A lamp's shade turns round its arm on this part, which closes the swivel's sleeve. The datum is the sleeve's end face. Inward, the sleeve has an M13x1 thread 13.5 mm deep; outward, 15 mm of diameter and 12 mm of length are free. The 10 mm arm enters from outside and ends at the datum. It carries a spindle whose 11.9 mm head is pushed outward by 390 N against this part's inner end, 12 mm in; the head's cone will be matched to it. Friction there must hold 0.34 N·m. A key on the spindle, reaching 4.95 mm radius from the datum to 8.8 mm in, must meet a loose 2 x 8 mm pin held in this part, so that the shade never makes a full turn. Over that length the spindle's core is 7.8 mm in diameter. The swivel has to be tightened at assembly without marking the show face. 4,000 a year, dry room.

Friction decides the inner end. A flat face at 5.4 mm radius would hold only 0.15 x 390 x 5.4 = 0.32 N·m, less than the shade needs. A 60° cone doubles that to 0.63 N·m.

The pin lies in a slot milled through the threaded wall, with its axis 4.95 mm from the centre. There it stands about 1.1 mm into the bore, in the key's path. The slot is open to the bore, where the spindle's 7.8 mm core, 0.05 mm short of the pin, keeps it from dropping in. Once the sleeve is screwed on, its thread shuts the pin in from outside, so the pin needs no fixing of its own.

The bore is 10.2 mm and guides the arm over the 10 mm that stand outside the sleeve. This outer length tapers from 15 to 14 mm. A 2 mm hole in its side, about 1.1 mm deep, takes a hook spanner, so no jaws touch the chrome.

It is turned from C360 brass with a relief at the thread's shoulder, then the slot is milled.

The model, in CadQuery:

```python
"""Swivel plug."""

from math import radians, tan
import cadquery as cq

RELIEF_W, SHORT_RELIEF, RELIEF_DEEP, CHAMFER = 2, 1.5, 0.65, 0.65  # at the ends of a thread of pitch 1
SLEEVE_D = 15
SLEEVE_L = 36
PLUG_L = 10
PLUG_TOP_D = 14
PLUG_THREAD = 13
PLUG_IN = 12
PLUG_BORE = 10.2
SPANNER_AT, SPANNER_DEEP = 3, 1.2  # hole in the plug for a hook spanner
CONE, CONE_COAT = 60, 0.04  # friction seat of the spindle in the plug, and room for their coats
KEY_FROM = 27.2
KEY_D = 9.9
PIN_D = 2
PIN_L = 8
PIN_AT = 30.6
CONE_END = KEY_FROM - RELIEF_W
CONE_MOUTH = KEY_D + CONE_COAT + 2 * (CONE_END - SLEEVE_L + PLUG_IN) * tan(radians(CONE / 2))


def stud(d, shoulder, tip):
    """Corners of a threaded stud, from its relief at the shoulder to its chamfered tip."""
    s, r, root = (1 if tip > shoulder else -1), d / 2, d / 2 - RELIEF_DEEP
    return [(root, shoulder), (root, shoulder + s * SHORT_RELIEF), (r, shoulder + s * SHORT_RELIEF), (r, tip - s * CHAMFER), (r - CHAMFER, tip)]


r, bore = SLEEVE_D / 2, PLUG_BORE / 2
plug = (
    cq.Workplane("XZ")
    .polyline([(CONE_MOUTH / 2, -PLUG_IN), *stud(PLUG_THREAD, 0, -PLUG_IN)[::-1], (r - 0.3, 0), (r, 0.3), (PLUG_TOP_D / 2, PLUG_L),
               (bore, PLUG_L), (bore, (CONE_MOUTH / 2 - bore) / tan(radians(CONE / 2)) - PLUG_IN)])
    .close()
    .revolve(360, (0, 0, 0), (0, 1, 0))
    .faces(">Z").edges(cq.selectors.RadiusNthSelector(-1)).fillet(1)
)

# the stop pin drops into this slot, and the sleeve shuts it in
slot = cq.Workplane("XZ", origin=(0, 0, PIN_AT - SLEEVE_L)).slot2D(PIN_L + PIN_D, PIN_D, 90).extrude(-r)
spanner_hole = cq.Workplane("XZ", origin=(0, r - SPANNER_DEEP, SPANNER_AT)).circle(PIN_D / 2).extrude(-r)

result = plug.cut(slot).cut(spanner_hole)
```
